This part meters disinfectant into the hot exhaust pipe of a thermal fogger. Each nozzle has to pass at least 10 litres an hour of watery liquid at 0.3 bar.

All distances are from the exhaust pipe's axis, outward:
- the pipe's bore ends at 12.5 mm
- a boss on the pipe has an M8 thread right through, from 10.5 to 24 mm, with a copper washer of 1 mm on its face
- a cooler tube has a 14 mm hole at 27 mm
- an outer guard has an 18 mm hole at 39 mm
- the feed pipe, 6 mm outside, ends at 47 mm and is held by an M10 × 1 compression nut with a 24° olive

As it heats, the exhaust pipe shifts lengthwise by about 0.3 mm against tube and guard. The nozzle must come out for cleaning with the guard in place. 120 a year.

The nozzle has to reach through two shells, seal on the boss and take a standard union, all on one axis. That makes it a turned part, from 14 mm hexagon bar in stainless 303, which machines freely and stands disinfectant.

The orifice is 0.9 mm and 4 mm long. At 0.3 bar it passes 0.64 mm² × 7.7 m/s × 0.7, about 12 litres an hour. Behind it the bore opens to 4.5 mm. The tip stands 2.5 mm inside the pipe, so the liquid enters the gas stream and not along the wall.

The M8 thread ends in a groove, so the shoulder at 25 mm closes fully on the washer. The body is 12 mm across, which leaves 1 mm all round in the tube's hole for the heat shift. The hexagon begins at 41 mm, outside the guard, where a spanner reaches it. The outer end has the M10 × 1 thread and the 24° seat.

The model, in FreeCAD:

```python
"""Dosing nozzle."""

import math

import FreeCAD as App
import Part
from FreeCAD import Vector

LINE_END = 47
BOSS_TO = 24
DOSING_FROM = 10
DOSING_HEX = (14, 41, 47)
DOSING_TO = 55
DOSING_BORE = 4.5
ORIFICE = 0.9
ORIFICE_L = 4
UNION_CONE, UNION_BORE = (7.5, 24), 6.1  # ISO 8434-1, 6 LL: the mouth and angle of the olive's seat
UNION_CONE_L = (UNION_CONE[0] - UNION_BORE) / 2 / math.tan(math.radians(UNION_CONE[1] / 2))


def half_section(*corners):
    """Half the section of a turned piece. A corner is (diameter, z), or (diameter, z, chamfer)."""
    spots, points = [Vector(c[0] / 2, 0, c[1]) for c in corners], []
    for k, (corner, spot) in enumerate(zip(corners, spots)):
        neighbours = (spots[k - 1], spots[(k + 1) % len(spots)])
        points += [spot + (other - spot).normalize() * corner[2] for other in neighbours] if len(corner) > 2 else [spot]
    return Part.Face(Part.makePolygon(points + points[:1]))


flats, hex_from, hex_to = DOSING_HEX
seat = BOSS_TO + 1
section = half_section((ORIFICE, DOSING_FROM), (8, DOSING_FROM, 1), (8, seat - 2.5), (6.4, seat - 2.5), (6.4, seat), (12, seat, 0.3), (12, hex_from),
                       (17, hex_from), (17, hex_to), (8.6, hex_to), (8.6, hex_to + 2), (10, hex_to + 2), (10, DOSING_TO, 0.6), (UNION_CONE[0], DOSING_TO),
                       (UNION_BORE, DOSING_TO - UNION_CONE_L), (UNION_BORE, LINE_END), (DOSING_BORE, LINE_END),
                       (DOSING_BORE, DOSING_FROM + ORIFICE_L), (ORIFICE, DOSING_FROM + ORIFICE_L))
nozzle = section.revolve(Vector(0, 0, 0), Vector(0, 0, 1), 360)

corner_radius = flats / 2 / math.cos(math.radians(30))
hexagon = [Vector(corner_radius * math.cos(math.radians(a)), corner_radius * math.sin(math.radians(a)), 0) for a in range(0, 360, 60)]
hex_bar = Part.Face(Part.makePolygon(hexagon + hexagon[:1])).extrude(Vector(0, 0, DOSING_TO))
nozzle = nozzle.common(hex_bar)

result = nozzle
Part.show(result)
```
